The rotating camera fork of a pipe robot hangs on a spindle. This fixed housing carries the spindle and closes the camera carrier. Positions are from the carrier's front face, forward positive, in mm.

- Carrier: bore 66, face 85 across, eight M4 threads on a 76 circle.
- Spindle bearings, 25 x 37 x 7: from −8 to −1, and from 16 to 23.
- Two lip seals, 30 x 42 x 6, in front of the forward bearing.
- Spindle flange: 46 across, 39 to 43.
- Three M3 spacers on a 54 circle hold the drive behind the neck.
- Snag load: 200 N sideways, 130 ahead.
- Gas at 0.5 bar inside, 5 m of water outside.
- 100 a year.

All the seats share one axis, so the neck is turned from aluminium 6061-T6 and then drilled.

An 8 mm spigot centres it in the carrier, with an O-ring groove round it. The 6 mm flange takes the eight screws. A 66 mm barrel leaves room for their heads on the 76 mm circle.

Inside, a 32 mm bore leaves a shoulder for each bearing. Their centres are 24 mm apart, so a snag loads the front one with 200 x (110.5 + 24) / 24 = 1.1 kN. The bearing seats are 0.01 mm under size, to hold the outer rings.

The seals need a larger seat than the bearings. It is 42 mm wide and 12 mm deep, and its shoulder at 26 mm stops them. In front, a recess of 48 x 4 mm takes in most of the spindle's flange, which shields the outer seal from grit.

The barrel steps down to 63 mm at the front. That leaves 7.5 mm of wall round the recess. The rear face has the three M3 threads, and the barrel has a small blind hole in its side.

The part in FreeCAD (millimetres):

```python
"""Camera neck. z = 0 on the carrier's face."""

from math import cos, radians, sin

import FreeCAD as App
import Part
from FreeCAD import Vector

PITCH = {2: 0.4, 2.5: 0.45, 3: 0.5, 4: 0.7, 5: 0.8, 6: 1, 8: 1.25}  # ISO 261, coarse
FREE = {2: 2.4, 2.5: 2.9, 3: 3.4, 4: 4.5, 5: 5.5, 6: 6.6}  # ISO 273 clearance holes
LEAD = 0.5  # lead-in chamfer of seats and shaft ends
EDGE = 0.3  # broken edge
SLIP = 0.04  # taken off a shaft that slides or runs in its bore
NIP = 0.01  # taken off the seat of a bearing's outer ring: K6
RING_GROOVE = 2
RING_DEPTH = 1.15
B6805 = (25, 37, 7)
CARRIER_D = 85
CARRIER_BORE = 66
SPOT_D = 3
SPOT_DEPTH = 2
NECK_SPOT = (26, 23)
FLANGE_T, FLANGE_PCD, FLANGE_SCREWS, NECK_D, NECK_L, NECK_SPIGOT = 6, 76, 8, 66, 42, 8
SPINDLE_FLANGE = 46
SPINDLE_FLANGE_T = 4
NECK_SEAL, NECK_BEARING_Z = (30, 42, 6), 16  # pressure-type lip seal, seat and track to DIN 3760
STACK_PCD = 54


def half_section(corners):
    """The section of a turned piece, from (diameter, z) corners, all square.
    A third value at a corner is its chamfer, or, if negative, its radius."""
    points = [Vector(c[0] / 2, 0, c[1]) for c in corners]
    ends, edges = [], []
    for i, corner in enumerate(corners):
        p = points[i]
        if len(corner) == 2:
            ends.append((p, p))
            continue
        size = abs(corner[2])
        a = p + (points[i - 1] - p).normalize() * size
        b = p + (points[(i + 1) % len(points)] - p).normalize() * size
        ends.append((a, b))
    for i, (a, b) in enumerate(ends):
        if len(corners[i]) == 3:
            if corners[i][2] > 0:
                edges.append(Part.makeLine(a, b))
            else:
                centre = a + b - points[i]
                middle = centre + (points[i] - centre).normalize() * -corners[i][2]
                edges.append(Part.Arc(a, middle, b).toShape())
        edges.append(Part.makeLine(b, ends[(i + 1) % len(ends)][0]))
    return Part.Face(Part.Wire(edges))


def holes(part, places, direction, *steps):
    """Stepped holes, (diameter, depth) from the mouth inward, along direction from each place."""
    for place in places:
        for d, depth in steps:
            part = part.cut(Part.makeCylinder(d / 2, depth, place, direction))
    return part


def tapped(d, depth):
    """The steps of a blind tapped hole."""
    return (d, depth), (d - PITCH[d], depth + 2 * PITCH[d])


def ring_of(count, pcd, z=0):
    return [Vector(pcd / 2 * cos(a), pcd / 2 * sin(a), z) for a in (radians(k * 360 / count) for k in range(count))]


spot_angle = radians(NECK_SPOT[0])
outward = Vector(cos(spot_angle), sin(spot_angle), 0)
NECK_HOLE = outward * (NECK_D / 2) + Vector(0, 0, NECK_SPOT[1])

spigot, floor, groove, seat = CARRIER_BORE - SLIP, CARRIER_BORE - 2 * RING_DEPTH, -5, B6805[1] - NIP
recess, band = NECK_L - SPINDLE_FLANGE_T, NECK_L - 14
seals = recess - 2 * NECK_SEAL[2]

neck = half_section([
    (seat, -NECK_SPIGOT, LEAD), (spigot, -NECK_SPIGOT, LEAD), (spigot, groove), (floor, groove), (floor, groove + RING_GROOVE), (spigot, groove + RING_GROOVE),
    (spigot, 0), (CARRIER_D, 0, EDGE), (CARRIER_D, FLANGE_T, LEAD), (NECK_D, FLANGE_T, -1), (NECK_D, band, 1), (NECK_D - 3, band), (NECK_D - 3, NECK_L, LEAD),
    (SPINDLE_FLANGE + 2, NECK_L, EDGE), (SPINDLE_FLANGE + 2, recess), (NECK_SEAL[1], recess, LEAD), (NECK_SEAL[1], seals), (seat, seals, LEAD),
    (seat, NECK_BEARING_Z), (32, NECK_BEARING_Z), (32, B6805[2] - NECK_SPIGOT), (seat, B6805[2] - NECK_SPIGOT),
]).revolve(Vector(0, 0, 0), Vector(0, 0, 1), 360)
neck = holes(neck, ring_of(FLANGE_SCREWS, FLANGE_PCD, FLANGE_T), Vector(0, 0, -1), (FREE[4], FLANGE_T))
neck = holes(neck, ring_of(3, STACK_PCD, -NECK_SPIGOT), Vector(0, 0, 1), *tapped(3, 6))
neck = holes(neck, [NECK_HOLE], outward * -1, (SPOT_D, SPOT_DEPTH))

result = neck
Part.show(result)
```
